- Drives a robot's swivel gear from a servo motor. Datum: the motor's flange face.
- Motor shaft: 35 mm, ending 58 mm from the flange, with a key 10 mm wide that stands 3 mm proud, and an M8 thread in its end. A collar on the shaft ends at 6 mm.
- Mating wheel: 131 teeth, module 2.5, 20 degrees, 20 mm wide from 58 to 78 mm, on an axis 196.25 mm away.
- It enters with the motor through a cast hole at least 90 mm wide.
- Torque 40 N m, peak 64, reversing, up to 2,900 rpm. Backlash must stay small.
- Grease lubricated.
- 400 a year.

The centre distance leaves 26 teeth and a 70 mm tip circle, which passes the 90 mm hole easily. The shaft ends just where the wheel begins, so I put the teeth wholly beyond it, from 58 to 84 mm. They then stand on nearly solid steel, with only a 9 mm screw hole through the middle.

An M8 screw through that hole draws the pinion against the shaft's end. The pinion starts at 8 mm, clear of the collar.

The hub is 50 mm across, below the 58.75 mm tooth root, so the hob runs out freely over it. The keyway is blind, and a 43.5 mm relief at the bottom of the bore lets the cutting tool finish. That leaves 3.25 mm of wall, where 64 N m gives about 6 MPa.

16MnCr5 is carburised for hard flanks over a tough core. Seats and flanks are ground afterwards to hold the backlash.

The part in FreeCAD (millimetres):

```python
"""J1 pinion."""

import math

import FreeCAD as App
import Part
from FreeCAD import Vector

KEY_PROUD = 3  # DIN 6885: how far a key 8 or 10 wide stands out of its shaft
BACKLASH = 0.05  # off each tooth: 0.1 a mesh, which through J1's two meshes is 0.16 at full reach

# Turned blank
START, SHOULDER, END = 8, 58, 84
HUB, BORE, SCREW_BORE = 50, 35, 9
RELIEF, RELIEF_START = 43.5, 53
EDGE = 0.5

# Teeth
MODULE, COUNT = 2.5, 26
TIP = MODULE * (COUNT + 2)

# Motor shaft
SHAFT_L, KEY = 58, 10

ORIGIN = Vector(0, 0, 0)
AXIS = Vector(0, 0, 1)


def polar(radius, angle, z=SHOULDER):
    a = math.radians(angle)
    return Vector(radius * math.cos(a), radius * math.sin(a), z)


def half_tooth(r):
    """Half the angle that an involute tooth of 20 degrees takes at a radius."""
    pressure = math.radians(20)
    pitch = MODULE * COUNT / 2
    a = math.acos(min(1, pitch * math.cos(pressure) / r))
    return math.degrees((math.pi * MODULE / 2 - BACKLASH) / (2 * pitch) + math.tan(pressure) - pressure - math.tan(a) + a)


def flank(points):
    curve = Part.BSplineCurve()
    curve.interpolate(points)
    return curve.toShape()


def gear_outline(beyond=0):
    """The first tooth lies on +x; the flanks may run on beyond the tips."""
    pitch = MODULE * COUNT / 2
    low, root, tip = pitch * math.cos(math.radians(20)), pitch - 1.25 * MODULE, pitch + MODULE + beyond
    step, edges = 360 / COUNT, []
    radii = [low + (tip - low) * f for f in (0, 0.1, 0.3, 0.62, 1)]
    for k in range(COUNT):
        a = k * step
        rising = [polar(r, a - half_tooth(r)) for r in radii]
        falling = [polar(r, a + half_tooth(r)) for r in reversed(radii)]
        foot_in = polar(root, a - half_tooth(low))
        foot_out = polar(root, a + half_tooth(low))
        next_foot = polar(root, a + step - half_tooth(low))
        edges += [
            Part.LineSegment(foot_in, rising[0]).toShape(),
            flank(rising),
            Part.Arc(rising[-1], polar(tip, a), falling[0]).toShape(),
            flank(falling),
            Part.LineSegment(falling[-1], foot_out).toShape(),
            Part.LineSegment(foot_out, next_foot).toShape(),
        ]
    return Part.Face(Part.Wire(edges))


# The half section of the turned piece: (radius, z)
section = [
    (BORE / 2 + EDGE, START),
    (HUB / 2 - EDGE, START),
    (HUB / 2, START + EDGE),
    (HUB / 2, SHOULDER),
    (TIP / 2 - EDGE, SHOULDER),
    (TIP / 2, SHOULDER + EDGE),
    (TIP / 2, END - EDGE),
    (TIP / 2 - EDGE, END),
    (SCREW_BORE / 2 + EDGE, END),
    (SCREW_BORE / 2, END - EDGE),
    (SCREW_BORE / 2, SHOULDER + EDGE),
    (SCREW_BORE / 2 + EDGE, SHOULDER),
    (RELIEF / 2, SHOULDER),
    (RELIEF / 2, RELIEF_START),
    (BORE / 2, RELIEF_START),
    (BORE / 2, START + EDGE),
]
profile = Part.makePolygon([Vector(r, 0, z) for r, z in section + section[:1]])
piece = Part.Face(profile).revolve(ORIGIN, AXIS, 360)
piece.rotate(ORIGIN, AXIS, 180 / COUNT)  # the seam lies in a gap between two teeth

# Cuts the gaps between the teeth
width = END - SHOULDER
gear = gear_outline(0.2).extrude(Vector(0, 0, width))
hob = Part.makeCylinder(TIP / 2 + 2, width, Vector(0, 0, SHOULDER)).cut(gear)
piece = piece.cut(hob)

# Cuts the keyway, on the +x side of the bore
reach = BORE / 2 + KEY_PROUD + 0.3
keyway = Part.makeBox(reach, KEY, SHAFT_L - 4.5 - START, Vector(0, -KEY / 2, START))
piece = piece.cut(keyway)

result = piece
Part.show(result)
```
